This part carries a D300 spool of welding wire, 15.75 kg full and 100 mm wide, on a fixed steel spindle beside a robot's column, turning at up to about 35 rpm with the wire at welding voltage. The spindle is 19.9 mm thick for 65 mm from its shoulder and 13 mm beyond, and a 25 mm friction washer, sprung with about 70 N, must bear on the part 66 mm from that shoulder to stop the spool running on. Spool bores run from 50.5 mm up, each spool has a 10 mm driving hole 44.5 mm off centre, and an M36 × 2 hand nut holds it on; 1,000 a year.

Acetal runs dry on steel and insulates, so one turned piece serves as bearing, brake face and insulator. The load is light: 155 N over a bore of 20 × 66 mm is about 0.12 MPa on average. The spool's middle hangs 56 mm from the shoulder, only 9 mm short of the end of the spindle's thick part, so the load bears on the last 27 mm or so and peaks at about 2 × 155 / (20 × 27) = 0.6 MPa, still little for acetal.

The bore is 20.1 mm for the spindle and opens to 26 mm at 66 mm from the shoulder. That step is the face the friction washer bears on, with room for the spring behind it.

Outside, a 50 mm barrel enters even the tightest spool bore. It ends 1 mm short of the spool's far face, so the nut clamps the spool and not the hub. The M36 × 2 thread follows a 33 mm relief.

At the back a 104 mm flange, 6 mm thick, gives the spool a face to sit on and reaches past the driving hole. A 7.9 mm reamed hole there takes an 8 mm grooved pin by press fit.

CAD program (OpenSCAD, mm):

```openscad
// Spool hub. z runs outward along the spindle, from 4 mm behind its shoulder; the hub's back face is at z = 4.

$fn = 192;
eps = 0.01;

BACK_Z = 4;
SPOOL_PIN = [44.5, 0];
SPOOL_Z = 10;
HUB_D = 50;  // the standard allows bores from 50.5
HUB_END = 109;
FLANGE_D = 104;
GROOVE_D = 33;
GROOVE_END = 112;
NOSE_D = 36;
NOSE_END = 124;
BORE_D = 20.1;
BORE_END = 70;
COUNTERBORE_D = 26;
EDGE = 0.8;  // the chamfer of the edges
PIN_HOLE_D = 7.9;
PIN_HOLE_DEPTH = 8;

// The closed half section, as (radius, z), with its square outside edges broken.
module half_section() {
    polygon([
        // outer
        [FLANGE_D / 2 - EDGE, BACK_Z],
        [FLANGE_D / 2, BACK_Z + EDGE],
        [FLANGE_D / 2, SPOOL_Z - EDGE],
        [FLANGE_D / 2 - EDGE, SPOOL_Z],
        [HUB_D / 2, SPOOL_Z],
        [HUB_D / 2, HUB_END - EDGE],
        [HUB_D / 2 - EDGE, HUB_END],
        [GROOVE_D / 2, HUB_END],
        [GROOVE_D / 2, GROOVE_END],
        [NOSE_D / 2, GROOVE_END],
        [NOSE_D / 2, NOSE_END - EDGE],
        [NOSE_D / 2 - EDGE, NOSE_END],
        // inner
        [COUNTERBORE_D / 2 + EDGE, NOSE_END],
        [COUNTERBORE_D / 2, NOSE_END - EDGE],
        [COUNTERBORE_D / 2, BORE_END],
        [BORE_D / 2 + EDGE, BORE_END],
        [BORE_D / 2, BORE_END - EDGE],
        [BORE_D / 2, BACK_Z + EDGE],
        [BORE_D / 2 + EDGE, BACK_Z]
    ]);
}

// Drilled from the back face, right through the flange.
module hub_pin_hole() {
    translate([SPOOL_PIN[0], SPOOL_PIN[1], BACK_Z - eps])
        cylinder(d = PIN_HOLE_D, h = PIN_HOLE_DEPTH + eps);
}

difference() {
    rotate_extrude() half_section();
    hub_pin_hole();
}
```
